Design the cap that turns the balls round at either end of a guide block; 20,000 a year. Positions are x across and height over the rail's underside, on the block's end face.

- Balls of 3.175 leave grooves at x = ±21, heights 17 and 23, and enter holes at x = ±15.3, heights 13 and 19.
- A separate half-round guide, 2.4 in radius and 3.68 wide, with a 2.4 stub, forms the inside of each turn.
- Screw, 10 across, at height 21; the nut's mouth round it is 14.
- M3 threads at x = ±15, height 24; holes of 2.5, 3 deep, at x = ±14.5, height 29.
- An M3 nipple at x = -7, height 28 feeds the nut and all four circuits.
- A strip on each side hooks on at x = ±18, height 20, by a 2.3 eye in a leg 4.4 wide.
- The rail's channel is 43 wide, 46.8 between the grooves; its floor is at 8.
- The block is 42 wide from height 9 to 27 and 37.4 above that, where a seal lies along each side and runs on beside the caps. Its top is at 33, and at 32 along the middle.
- A flat plate covers the outside.

Four turns, grease ways and hooks in one piece call for moulding. PA6-GF30 is stiff and takes grease. The plate is 7 mm thick: a half turn of 3.5 mm radius in a 3.6 mm way reaches 5.3 mm deep and leaves 1.7 mm behind it, or 0.8 under the strips' seats.

It parts at the face that meets the block, so turns and grease ways open toward the mould. The flat walls of each turn stand 3.6 mm apart and wedge the 3.68 mm guide until the block shuts it in. At the sides, scoops reach out to x = 22, past the balls' centres, and lift them out of the rail.

The grease ways are 1.4 mm square, closed by the block's face, and run round the nut's mouth. The left one doubles back to even out the distances.

Two hexagonal pegs, 2.6 mm over corners, crush into the 2.5 mm holes and locate the plate. Posts of 2.2 mm in shallow seats take the strips' eyes. Pockets from outside leave a 2.4 mm floor, 1.0 where a grease way runs under it, and thin the heavy places.

The part in CadQuery (millimetres):

```python
"""End plate. Drawn in x and height on the block's end face, z outward."""

import math
import cadquery as cq

CLEAR = {2.5: 2.9, 3: 3.4, 5: 5.5}  # ISO 273 medium
LEAD_IN = 0.3
AXIS_Z = 21
ROW_X, ROW_Z = 21, (17, 23)
RETURN_D, TURN_R, TURN_SLANT = 3.6, 3.5, 35  # the return holes lie inward and downward
ROW_MID = sum(ROW_Z) / 2
TURN_DX, TURN_DZ = TURN_R * math.cos(math.radians(TURN_SLANT)), TURN_R * math.sin(math.radians(TURN_SLANT))
BLOCK_W = 37.4
BLOCK_BOTTOM, BLOCK_CHAMFER, LEDGE_Z = 9, 1, 27
VALLEY_Z = 32
PLATE_T, DRAFT = 7, 0.5
PLATE_BORE, PLATE_FLOOR = 11.5, 2.4
PLATE_SCREW_X = 15
PLATE_SCREW_Z = 24
SCOOP_X, SCOOP_H, SCOOP_ROOT_H = 22, 7.8, 8.6  # reaches into the rail's recess and lifts the balls out
PEG_X, PEG_Z, PEG_D, PEG_L, PEG_GRIP = 14.5, 29, 2.5, 2.5, 0.1  # hexagonal: its corners crush in the block's hole
PORT_X = -7
PORT_Z = 28
GALLERY_W, GALLERY_DEPTH = 1.4, 1.4  # grease ways, closed by the block's end face
GALLERY_R, GALLERY_END, GALLERY_LOW, FORK_X, NUT_FEED_X = 9, 225, 11, 11, 3  # the ring keeps clear of the nut's mouth
CORING_R = 0.8
CORINGS = [(-8.8, 17.5, 3.2, 14), (8.8, 18.5, 3.2, 16), (0, 12.2, 11.6, 3.4), (6.8, 29.6, 20.8, 2), (-13.7, 29.6, 7, 2)]  # x, z, width, height
STUB_R = 1.2
STUB_L = 0.3
STUB_PLAY = 0.03
SPOOL_GRIP = 0.08  # each guide is wedged between the flat walls of its turn until the block shuts it in
SPOOL_W = RETURN_D + SPOOL_GRIP
GATE_ROOM = 0.55  # behind each guide's stub, for the stump of its gate
KEEPER_X = 22.5
KEEPER_W = 4.4
KEEPER_POST_X = 18
KEEPER_POST_D = 2.2
KEEPER_SEAT, KEEPER_PLAY = 0.9, 0.05  # each leg floats lengthwise in its seat, whose sides keep the strip midway between the rows
KEEPER_LEG = KEEPER_X - KEEPER_POST_X
SIDES = (-1, 1)
RETURNS = [(side * (ROW_X - 2 * TURN_DX), z - 2 * TURN_DZ) for side in SIDES for z in ROW_Z]
TURNS = [
    cq.Location(cq.Vector(side * (ROW_X - TURN_DX), z - TURN_DZ, 0), cq.Vector(0, 0, 1), side * TURN_SLANT)
    for side in SIDES
    for z in ROW_Z
]
PLATE_HOLES = [(side * PLATE_SCREW_X, PLATE_SCREW_Z) for side in SIDES]
PEGS = [(side * PEG_X, PEG_Z) for side in SIDES]
FORK_Z = sum(z for _, z in RETURNS) / len(RETURNS)


def polar(radius, degrees):
    return radius * math.cos(math.radians(degrees)), radius * math.sin(math.radians(degrees))


def both_sides(half):
    """An outline from the corners of its right half."""
    return [*half, *((-x, z) for x, z in reversed(half))]


def block_outline(top, scoop=()):
    c = BLOCK_CHAMFER
    return both_sides([(ROW_X - c, BLOCK_BOTTOM), (ROW_X, BLOCK_BOTTOM + c), *scoop, (ROW_X, LEDGE_Z), (BLOCK_W / 2, LEDGE_Z), (BLOCK_W / 2, top)])


def turn_pocket():
    """The half turn in an end plate, with the room for its guide; it turns about y."""
    r = RETURN_D / 2
    stub_r, stub_end = STUB_R + STUB_PLAY, SPOOL_W / 2 + STUB_L + GATE_ROOM
    return (
        cq.Workplane("XY")
        .moveTo(0, -stub_end)
        .lineTo(stub_r, -stub_end)
        .lineTo(stub_r, -r)
        .lineTo(TURN_R, -r)
        .threePointArc((TURN_R + r, 0), (TURN_R, r))
        .lineTo(0, r)
        .close()
        .revolve(180, (0, 0, 0), (0, -1, 0))
    )


def grease_ways():
    """From the port both ways round the nut's mouth. The left way doubles back, so that the grease has equally far to each circuit and to the nut."""

    def on_ring(degrees, radius=GALLERY_R):
        x, z = polar(radius, degrees)
        return x, AXIS_Z + z

    start, corner = math.degrees(math.atan2(FORK_Z - AXIS_Z, FORK_X)), (on_ring(GALLERY_END)[0], GALLERY_LOW)
    runs = [
        [on_ring(start), (FORK_X, FORK_Z)],
        [on_ring(GALLERY_END), corner],
        [(-FORK_X, FORK_Z), (-FORK_X, GALLERY_LOW), (NUT_FEED_X, GALLERY_LOW), (NUT_FEED_X, AXIS_Z - NUT_FEED_X)],
        *([(math.copysign(FORK_X, x), FORK_Z), (x, z)] for x, z in RETURNS),
    ]
    middle = (start + GALLERY_END) / 2
    inner, outer = GALLERY_R - GALLERY_W / 2, GALLERY_R + GALLERY_W / 2
    ways = (
        cq.Workplane("XY")
        .moveTo(*on_ring(start, outer))
        .threePointArc(on_ring(middle, outer), on_ring(GALLERY_END, outer))
        .tangentArcPoint(on_ring(GALLERY_END, inner), relative=False)
        .threePointArc(on_ring(middle, inner), on_ring(start, inner))
        .tangentArcPoint(on_ring(start, outer), relative=False)
        .close()
        .extrude(GALLERY_DEPTH)
    )
    for run in runs:
        for a, b in zip(run, run[1:]):
            angle = math.degrees(math.atan2(b[1] - a[1], b[0] - a[0]))
            ways = ways.union(
                cq.Workplane("XY")
                .center((a[0] + b[0]) / 2, (a[1] + b[1]) / 2)
                .slot2D(math.dist(a, b) + GALLERY_W, GALLERY_W, angle)
                .extrude(GALLERY_DEPTH)
            )
    return ways


def plate_peg():
    return cq.Workplane("XY").polygon(6, PEG_D + PEG_GRIP).extrude(-PEG_L).faces("<Z").edges().chamfer(LEAD_IN)


scoop = [(ROW_X, ROW_MID - SCOOP_ROOT_H / 2), (SCOOP_X, ROW_MID - SCOOP_H / 2), (SCOOP_X, ROW_MID + SCOOP_H / 2), (ROW_X, ROW_MID + SCOOP_ROOT_H / 2)]
outside = cq.Workplane("XY", origin=(0, 0, PLATE_T))

plate = cq.Workplane("XY").polyline(block_outline(VALLEY_Z, scoop)).close().extrude(PLATE_T, taper=DRAFT)

for x, z, w, h in CORINGS:
    plate = plate.cut(
        cq.Workplane("XY", origin=(x, z, PLATE_FLOOR))
        .placeSketch(cq.Sketch().rect(w, h).vertices().fillet(CORING_R))
        .extrude(PLATE_T - PLATE_FLOOR, taper=-2 * DRAFT)
    )

# seats and posts for the ball retainers' eyes
seat_w = KEEPER_W + 2 * KEEPER_PLAY
plate = (
    plate.copyWorkplane(outside)
    .pushPoints([(side * KEEPER_X, ROW_MID) for side in SIDES])
    .slot2D(2 * KEEPER_LEG + seat_w, seat_w)
    .pushPoints([(side * KEEPER_POST_X, ROW_MID) for side in SIDES])
    .circle(KEEPER_POST_D / 2)
    .cutBlind(-KEEPER_SEAT)
)

pocket = turn_pocket().val()
for turn in TURNS:
    plate = plate.cut(cq.Workplane(obj=pocket.moved(turn)))

plate = plate.cut(grease_ways())

for (x, z), d in [((0, AXIS_Z), PLATE_BORE), *((at, CLEAR[3]) for at in PLATE_HOLES)]:
    cone = cq.Solid.makeCone(d / 2, d / 2 + PLATE_T * math.tan(math.radians(DRAFT)), PLATE_T, cq.Vector(x, z, 0))
    plate = plate.cut(cq.Workplane(obj=cone))

plate = plate.copyWorkplane(outside).pushPoints([(PORT_X, PORT_Z)]).hole(3)  # M3 for the nipple or the plug

for x, z in PEGS:
    plate = plate.union(plate_peg().translate((x, z, 0)))

result = plate
```
